- Fixed anchor for the lever of a hand pump: two links swing on it and pull upward.
- It stands on the flat top of a forged steel base, which is the datum for heights.
- Pin: 6 mm, horizontal, its axis 10.8 mm up.
- Links: one on each side of the anchor, with 3.3 mm between them.
- Pull: up to 4.4 kN at the pin, repeated at every stroke, upright or leaning as much as 8° towards the pump.
- On the pump's side, a weld bead on the base comes within 8.3 mm of the pin's axis, measured level and square to the pin.
- Outdoors, in rain and dirt.
- 20,000 a year.

The links leave a slot of 3.3 mm, so the anchor is a flat plate: 3 mm S355, stamped in one stroke, welded to the base along its foot and painted.

It is 16 mm wide with a round top. Half of that, 8 mm, just clears the neighbouring bead at 8.3 mm. The hole is 6.2 mm for a free-turning pin.

Beside the hole, 29 mm² carries 4.4 kN at 150 MPa. The pin bears on the hole at 244 MPa (4,400 / (6 x 3)). At the foot the straight pull gives 92 MPa, and the 8° lean adds about 54 MPa of bending. All stay below the steel's 355 MPa, so a thicker plate, with wider-set links, isn't needed.

The sides run straight down to the base, which gives the weld the full width.

CAD program (FreeCAD, mm):

```python
"""Lug. The pin's axis is x = y = 0 and y points up; the base's top lies at y = -10.8.
BASE_T, BARREL_FOOT, BARREL_TOP, PIN_Z and LUG_Z are heights above the base's underside."""

import FreeCAD as App
import Part
from FreeCAD import Vector
from math import radians, sin

HANDLE_DROOP = 8
BASE_T = 15.5
BARREL_FOOT = 14.5
BARREL_L = 45
STOP_DROP = 11  # height of the plunger's pin above the pump's barrel at the bottom of the stroke
LEVER_ARM = 20
PIN_HOLE = 6.2
LINK_L = 47
LINK_T = 3
LUG_W = 16
DROOP = radians(HANDLE_DROOP)
BARREL_TOP = BARREL_FOOT + BARREL_L
PIN_Z = BARREL_TOP + STOP_DROP
LUG_Z = PIN_Z + LEVER_ARM * sin(DROOP) - LINK_L

left = Vector(-LUG_W / 2, 0, 0)
right = Vector(LUG_W / 2, 0, 0)
arc = Part.Arc(left, Vector(0, LUG_W / 2, 0), right).toShape()
sides = Part.makePolygon([
    right,
    Vector(LUG_W / 2, BASE_T - LUG_Z, 0),
    Vector(-LUG_W / 2, BASE_T - LUG_Z, 0),
    left,
])
outline = Part.Wire([arc] + sides.Edges)
lug = Part.Face(outline).extrude(Vector(0, 0, LINK_T))

result = lug.cut(Part.makeCylinder(PIN_HOLE / 2, LINK_T))
Part.show(result)
```
